Holds the mop cloth under a robot's water tank. The owner pulls it off by hand for carpet; in the robot it must not come loose. Cloth drag up to 5 N.

Zero is the robot's centre on the floor, y forward.
- Cloth: 5 mm thick, radius 143, from y −66 back. It must be pressed on the floor. Hook-and-loop tape, 76 × 13 and 1 mm thick when closed, holds it: three in a row at y −73, one at y −127.
- Tank: underside z 12.6, blind 3.15 mm holes 4 deep at (±63, −120). Its front wall, at y −95.3, has notches at x ±61.5 to 72.5 from z 16.1 up, 0.65 deep.
- The robot's wall stands 1.8 mm ahead of the tank's there, with the tank fully home. On its latch the tank can slip about 1 mm astern.
- Water drips from x ±26 and ±78, y −86, out of a strip with its underside at z 8.6.
- A 5 × 2 mm magnet must sit near a reed switch at (−88, −86), z 13.

200,000 a year.

To press a 5 mm cloth I set the plate's face at z 4.2, so the cloth is squeezed by 0.8 mm. Where the tapes lie the plate steps up to z 6, so their thickness makes no ridge. It is 1.8 mm thick, and its front edge ramps up to pass over carpet edges.

Four hollow posts reach up to the tank and carry the pressure. The rear pair have 3 mm pegs, which take the drag.

Two clips, 10 mm wide, snap into the front wall's notches. They bend by 0.5 mm over 10.6: 1.5 × 1.45 × 0.5 / 10.6² = 1 % strain, fine for ABS. Barbs at 45° let go to a pull. In the robot less than 0.4 mm is left behind the clips, and the barb is 0.5, so they can hardly open while the tank sits fully home. But the cloth's drag can draw the tank 1 mm astern on its latch. That leaves up to 1.4 mm, and the wall no longer locks them. Then only their own spring holds: 2200 × 10 × 1.45³ × 0.5 / (4 × 10.6³) = 7 N each, so at 45° it takes about 14 N to pull the plate down, even without friction. Plate and soaked cloth weigh about 1 N. The drag of 5 N acts at the floor, up to 16 mm below the pegs that take it, so it tips the plate's front down about the rear posts, 25 mm behind the clips: 5 × 16 / 25 = 3 N. Together that is 4 N, so the clips hold the plate in the robot even without the wall. But a snag that pulls harder than 14 N can free it.

Four 7 mm holes let the water through, and a small ring holds the magnet. Windows under the barbs let the injection mould form them from below, without slides.

The model, in build123d:

```python
"""Mop plate."""

import math
from build123d import *

DRAFT = 0.6  # on every face along a pull
SHUT_OFF = 3  # on edges along which the mould's halves shut on each other
ROOT_R = 0.6
MAGNET_D = 5
MAGNET_T = 2
FLOOR_Z = 10
BAY_Y = -94
TANK_Z = 12.6
TANK_SEAM = 44.5
DRIP_Y = -86
DRIP_PITCH = 52
DRIP_X = [DRIP_PITCH * (k - 1.5) for k in range(4)]
MOP_MAGNET = (-93, -88)
MOP_R, CLOTH_T = 143, 5
MOP_Y, MOP_POSTS = -66, ((63, -120), (67, -102))  # the rear one has a peg; and mirrored
MOP_FACE, MOP_T = CLOTH_T - 0.8, 1.8  # the cloth is thicker than the room under the plate, so the tail bears on it
MOP_CLIP_X, MOP_BARB_Z = (62, 72), 16.6  # and mirrored
TAPE, TAPE_T, TAPE_Y = (76, 13), 0.5, (MOP_Y - 7, -127)  # three hold the cloth's whole leading edge, one its tail
ADD, CUT = Mode.ADD, Mode.SUBTRACT
ACROSS = Plane.YZ  # sketches in (y, z), levels in x
FAR = 200  # beyond the body


def slope(rise, angle=DRAFT):
    return rise * math.tan(math.radians(angle))


def pairs(*points):
    """Each point, and its mirror image on the left."""
    return [(side * x, y) for x, y in points for side in (1, -1)]


def rect(x0, x1, y0, y1, r=0):
    with BuildSketch() as outline:
        with Locations(((x0 + x1) / 2, (y0 + y1) / 2)):
            RectangleRounded(abs(x1 - x0), abs(y1 - y0), r) if r else Rectangle(abs(x1 - x0), abs(y1 - y0))
    return outline.face()


def disc(d, at=(0, 0)):
    with BuildSketch() as outline:
        with Locations(at):
            Circle(d / 2)
    return outline.face()


def polygon(*points, r=0):
    """r rounds every corner; a point's third number rounds that one."""
    with BuildSketch() as outline:
        Polygon(*[point[:2] for point in points], align=None)
        for x, y, radius in (point for point in points if len(point) > 2):
            fillet(outline.vertices().sort_by_distance((x, y, 0))[0], radius)
        if r:
            fillet(outline.vertices(), r)
    return outline.face()


def combined(*outlines, less=(), within=None):
    with BuildSketch() as outline:
        add(outlines)
        if less:
            add(less, mode=CUT)
        if within:
            add(within, mode=Mode.INTERSECT)
    return outline.face()


def grown(outline, by):
    return Face(outline.outer_wire().offset_2d(by, kind=Kind.INTERSECTION))


def drafted(outline, z0, z1, angle=DRAFT, on=Plane.XY):
    """The outline, full size at level z0 and drawn in by the angle on its way to z1 (let out, if that is negative)."""
    body = Solid.extrude(outline.moved(Location((0, 0, z0))), (0, 0, z1 - z0))
    if angle:
        sides = [face for face in body.faces() if abs(face.normal_at().Z) < 0.5]
        body = body.draft(sides, Plane((0, 0, z0), z_dir=(0, 0, z1 - z0)), angle)
    return body.moved(on.location)


def face_at(body, z):
    return min(body.faces().filter_by(Plane.XY), key=lambda face: abs(face.center().Z - z))


def rooted(outline, z0, z1, r=ROOT_R, angle=DRAFT):
    """A drafted extrusion with a fillet round its foot, on a thin sole that lies in the wall that it stands on."""
    body = drafted(outline, z0, z1, angle)
    if not r:
        return body
    body = body.fuse(drafted(grown(outline, r + 0.05), z0, z0 + math.copysign(0.2, z0 - z1), 0))
    return body.fillet(r, face_at(body, z0).inner_wires()[0].edges())


def pad(outline, z0, z1, mode=ADD, angle=DRAFT, on=Plane.XY, twin=False, root=0):
    """Adds or cuts a drafted extrusion; twin: and its mirror image on the left; root: the fillet at its foot."""
    body = rooted(outline, z0, z1, root, angle).moved(on.location)
    add([body, body.mirror(Plane.YZ)] if twin else body, mode=mode)


def plate(outline, z0, z1, mode=ADD, on=Plane.XY, twin=False):
    """Adds or cuts an extrusion that is too short to need draft, or isn't moulded."""
    pad(outline, z0, z1, mode, 0, on, twin)


def pegs(d, z0, z1, places=((0, 0),), mode=ADD, angle=DRAFT, on=Plane.XY, root=0):
    add([rooted(disc(d, at), z0, z1, root, angle).moved(on.location) for at in places], mode=mode)


def holes(d, z0, z1, places=((0, 0),), on=Plane.XY):
    pegs(d, z0, z1, places, CUT, 0, on)


def revolved(*profile):
    return Solid.revolve(polygon(*profile).moved(Plane.XZ.location), 360, Axis.Z).rotate(Axis.Z, -90)


def turned(*profile, mode=ADD, at=(0, 0), on=Plane.XY):
    """Adds or cuts a profile of (radius, level) turned all round."""
    add(revolved(*profile).moved(on.location * Location(at)), mode=mode)


def tank_face(z):
    """Where the base's front wall stands at that height."""
    return BAY_Y - 1 - slope(TANK_SEAM - z)


def mop_outline(r, front):
    with BuildSketch() as outline:
        add(combined(disc(2 * r), within=rect(-FAR, FAR, -FAR, front)))
        fillet(outline.vertices(), 8)
    return outline.face()


TAPE_SEAT = CLOTH_T + 2 * TAPE_T
MOP_STEPS = (TAPE_Y[0] - TAPE[1] / 2 - 0.5, TAPE_Y[1] + TAPE[1] / 2 + 0.5)
MOP_UNDERSIDE = ((MOP_Y + 3, TAPE_SEAT + 1.4), (MOP_Y, TAPE_SEAT), (MOP_STEPS[0], TAPE_SEAT), (MOP_STEPS[0] - 1.5, MOP_FACE),
                 (MOP_STEPS[1] + 1.5, MOP_FACE), (MOP_STEPS[1], TAPE_SEAT), (-MOP_R, TAPE_SEAT))  # a ramp, a seat for the tapes, the face that presses, another seat


def clip_windows():
    """Under each barb, to free it from the mould."""
    face = tank_face(MOP_BARB_Z)
    return [rect(side * MOP_CLIP_X[0], side * MOP_CLIP_X[1], face - 1.6, face + 0.1) for side in (1, -1)]


top, face, barb = MOP_FACE + MOP_T, tank_face(MOP_BARB_Z), MOP_BARB_Z
upper = [(y + aside, z + rise) for (y, z), aside, rise in zip(MOP_UNDERSIDE, (0, 0, -0.8, -0.8, 0.8, 0.8, 0), (0.8, *[MOP_T] * 6))]
with BuildPart() as mop:
    add(drafted(polygon(*MOP_UNDERSIDE, *reversed(upper)), -FAR, FAR, 0, ACROSS) & drafted(mop_outline(MOP_R - 1.5, MOP_UNDERSIDE[0][0]), 0, FLOOR_Z, 0))
    pegs(8.2, top, TANK_Z, pairs(*MOP_POSTS))
    pegs(4.6, MOP_FACE, TANK_Z - MOP_T, pairs(*MOP_POSTS), CUT)
    for at in pairs(MOP_POSTS[0]):
        turned((0, TANK_Z), (1.5, TANK_Z), (1.5, TANK_Z + 3), (1, TANK_Z + 3.5), (0, TANK_Z + 3.5), at=at)
    # two clips with 45 degree barbs: it pulls off the tank by hand; the robot's wall locks them only while the tank sits fully home
    for window in clip_windows():
        plate(window, MOP_FACE, top, CUT)
    clip = polygon((face + 0.1, top), (face + 1.55, top), (face + 1.4, barb + 1.7), (face + 0.4, barb + 1.7), (face - 0.5, barb + 0.3), (face - 0.5, barb), (face, barb - 0.5))
    body = drafted(clip, 0, FAR, 0, ACROSS) & drafted(rect(*MOP_CLIP_X, -FAR, 0), top, barb + 2, SHUT_OFF)
    add([body, body.mirror(Plane.YZ)])
    holes(7, MOP_FACE, top, [(x, DRIP_Y) for x in DRIP_X])
    pegs(MAGNET_D + 2.6, top, top + MAGNET_T, [MOP_MAGNET])
    holes(MAGNET_D + 0.1, top, top + MAGNET_T, [MOP_MAGNET])

result = mop.part
```
